The right drum of a screw-driven robot hangs from this arm, which also leads the motor's cable to the hull. Take x from the drum's axis and z aft from its middle. The rear spindle's head lies at z = 332 to 352, with an axial M6 screw and 17 mm flats over its last 10.5 mm; a cone is held behind it by two M3 screws 14 mm apart. Chassis lugs meet the upper face with M4 screws at x = 131, 127.5 and 131, 12.5 mm apart, about z = -83.5 and 161.5. A front arm joins at z = -192 to -218 with four M3 screws. The blades sweep 92.5 mm radius. A 6 mm cable leaves the side of the spindle's head that faces the spine, near z = 338 and at the middle of the arm's thickness, and must exit outward near z = 216. Peak loads are 420 N along the axis and 13.4 N m about it. It is knocked and wet; 100 a year.

Spine and rear leg are one piece, because all the thrust turns the corner between them. A blank is laser cut from thick 6061 plate and milled, which suits a flat shape at this volume.

The spine is 15 x 20 mm at x = 120 to 135, so it passes the blades with 27.5 mm to spare. Between the lugs the chassis shares the load, and the spine thins to 4 mm to save about 120 g. The foot is 16 mm thick, with a slot that grips the spindle's flats and takes the torque.

The cable lies in a groove 7 mm wide and 13.5 mm deep in the lower face, with a 1.5 mm recess for a cover. Where the groove opens outward, the section modulus falls to about 310 mm³. There 420 N on a 125 mm lever gives 170 MPa in plain bending. The lopsided section and the torque raise that to an estimated 220 MPa, close to the yield of about 240 MPa, so a load test has to confirm it.

CAD program (build123d, mm):

```python
"""Right arm."""

from functools import cache
from build123d import *

PITCH = {2: 0.4, 2.5: 0.45, 3: 0.5, 4: 0.7, 5: 0.8, 6: 1}
CLEARANCE = {2: 2.4, 2.5: 2.9, 3: 3.4, 4: 4.5, 5: 5.5, 6: 6.6}
M3_DEPTH = 5  # of a screw in aluminium
REAR_END = 352
SPINDLE_FLATS = 17
ARM_W = 20
ARM_IN = 120
ARM_OUT = 135
ARM_WEB = 131
LEG_Z = 342
ARM_EDGE_R = 1
ARM_SEAM = 0.5
TAIL_FOOT = -15
TAIL_LEG = 16
CONE_SCREW_Y = 7
LAP_X, LAP_FROM, LAP_TO, LAP_SCREW_Z, LAP_SCREW_Y = 127, 192, 218, (198, 213), 4.7
LUG_Y = (-83.5, 161.5)
LUG_SCREW_DEPTH = 10.5
LUG_SCREWS = [(131, -12.5), (127.5, 0), (131, 12.5)]
TAIL_OUTER, TAIL_INNER = [(ARM_OUT, 280), (92, LEG_Z + TAIL_LEG)], [(72, LEG_Z), (ARM_IN, 258)]
GROOVE_W, GROOVE_DEPTH, GROOVE_X, GROOVE_MOUTH = 7, 13.5, 129.5, (204, 228)
GROOVE_LINE = [(12, 337), (32, 350), (88, 350), (GROOVE_X, 274.5), (GROOVE_X, 220)]
WIRE_COVER_T, WIRE_COVER_X, WIRE_COVER_Z, WIRE_COVER_SCREWS = 1.5, 30, 226, [(113, 283), (86, 331), (123.3, 233)]
DOWN = (Align.CENTER, Align.CENTER, Align.MAX)
CUT = Mode.SUBTRACT
SIDES = (-1, 1)


def face_at(origin, normal, x_dir=None):
    return Plane(origin=origin, x_dir=x_dir, z_dir=normal).location


def outline(points, rounds=()):
    """A polygon; rounds lists (corner, radius)."""
    with BuildSketch() as sketch:
        with BuildLine():
            Polyline(*points, close=True)
        make_face()
        for corner, radius in rounds:
            fillet(sketch.vertices().sort_by_distance((*corner, 0))[0], radius)
    return sketch.sketch


def drilled(places, d, depth):
    with Locations(*places):
        Cylinder(d / 2, depth, align=DOWN, mode=CUT)


def tapped(places, d, screw_depth):
    """A blind thread that runs 1.5 pitches past the screw, in a hole that runs as far past the tap."""
    run_out = 1.5 * PITCH[d] + 0.05
    drilled(places, d, screw_depth + run_out)
    drilled(places, d - PITCH[d], screw_depth + 2 * run_out)


def countersunk(places, d, depth, head=None):
    head = head or 2.24 * d
    drilled(places, CLEARANCE[d], depth)
    with Locations(*places):
        Cone(d / 2, head / 2, (head - d) / 2, align=DOWN, mode=CUT)


def cone_screws(z):
    return [Pos(0, s * CONE_SCREW_Y, z) for s in SIDES]


def arm_side(points, y):
    return [face_at((x, y, z), (0, y, 0)) for x, z in points]


def lap_screws(x, way):
    return [face_at((x, s * LAP_SCREW_Y, way * z), (1, 0, 0)) for z in LAP_SCREW_Z for s in SIDES]


def spindle_slot(end):
    """Takes the spindle's flats; its corners are relieved for the cutter."""
    with BuildSketch() as sketch:
        with Locations((0, LEG_Z)):
            Rectangle(SPINDLE_FLATS + 0.04, 2 * (end - LEG_Z))
        with Locations(*[(s * (SPINDLE_FLATS / 2 - 1.68), end) for s in SIDES]):
            Circle(1.7)
    return sketch.sketch


def foot_holes(leg):
    drilled([Pos(0, 0, LEG_Z + leg)], CLEARANCE[6], leg)
    drilled(cone_screws(LEG_Z + leg), 3, leg)


TAIL_ROUNDS = [(TAIL_OUTER[0], 20), (TAIL_OUTER[1], 6), (TAIL_INNER[0], 12), (TAIL_INNER[1], 30)]
ARM_LOWER = Plane.XZ.offset(-ARM_W / 2)


def wire_groove():
    with BuildSketch(ARM_LOWER) as sketch:
        with BuildLine() as way:
            FilletPolyline(*GROOVE_LINE, radius=28)
        SlotArc(way.wire(), GROOVE_W)
        with Locations((GROOVE_LINE[1][0], LEG_Z + 4)):
            Rectangle(11, 12, align=Align.MAX)  # blunts the groove's mouth
        with Locations((GROOVE_X - GROOVE_W / 2, GROOVE_MOUTH[0])):
            RectangleRounded(20, GROOVE_MOUTH[1] - GROOVE_MOUTH[0], GROOVE_W / 2, align=Align.MIN)  # opens through the outer face, toward the hull
    return sketch.sketch


def arm_blank(shape, spindle_end):
    with BuildPart() as arm:
        extrude(shape, ARM_W / 2, both=True)
        fillet(arm.edges().filter_by(Axis.Y, reverse=True), ARM_EDGE_R)
        extrude(Plane.XZ * spindle_slot(spindle_end), ARM_W, both=True, mode=CUT)
    return arm.part


def spine_outline():
    web = [(ARM_IN, 140), (ARM_WEB, 131), (ARM_WEB, -62), (ARM_IN, -71)]
    points = [(LAP_X, -LAP_FROM), (LAP_X, -LAP_TO), (ARM_OUT, -LAP_TO), *TAIL_OUTER, (TAIL_FOOT, LEG_Z + TAIL_LEG), (TAIL_FOOT, LEG_Z),
              *TAIL_INNER, *web, (ARM_IN, -LAP_FROM)]
    return Plane.XZ * outline(points, [*TAIL_ROUNDS, (web[1], 8), (web[2], 8), ((LAP_X, -LAP_FROM), 1.6)])


@cache
def make_right_arm():
    """Spine and rear leg. The upper face is -y; the wire groove lies in the lower one."""
    with BuildPart() as arm:
        add(arm_blank(spine_outline(), REAR_END))
        with Locations((ARM_IN, 0, LAP_FROM)):
            Box(2 * ARM_SEAM, ARM_W, ARM_SEAM, mode=CUT)  # a mock seam, 0.5 mm deep, that mirrors the front joint; leg and spine are one piece
        extrude(wire_groove(), GROOVE_DEPTH, dir=(0, -1, 0), mode=CUT)
        with BuildSketch(ARM_LOWER):
            with Locations((WIRE_COVER_X, WIRE_COVER_Z)):
                Rectangle(120, 140, align=Align.MIN)
        extrude(amount=WIRE_COVER_T, mode=CUT)
        drilled(arm_side(WIRE_COVER_SCREWS[:1], -ARM_W / 2), 2.5, ARM_W)
        tapped(arm_side(WIRE_COVER_SCREWS, ARM_W / 2 - WIRE_COVER_T), 3, M3_DEPTH)
        tapped(arm_side([(x, y + dy) for y in LUG_Y for x, dy in LUG_SCREWS], -ARM_W / 2), 4, LUG_SCREW_DEPTH)
        countersunk(lap_screws(ARM_OUT, -1), 3, ARM_OUT - LAP_X)
        foot_holes(TAIL_LEG)
    return arm.part


result = make_right_arm()
```
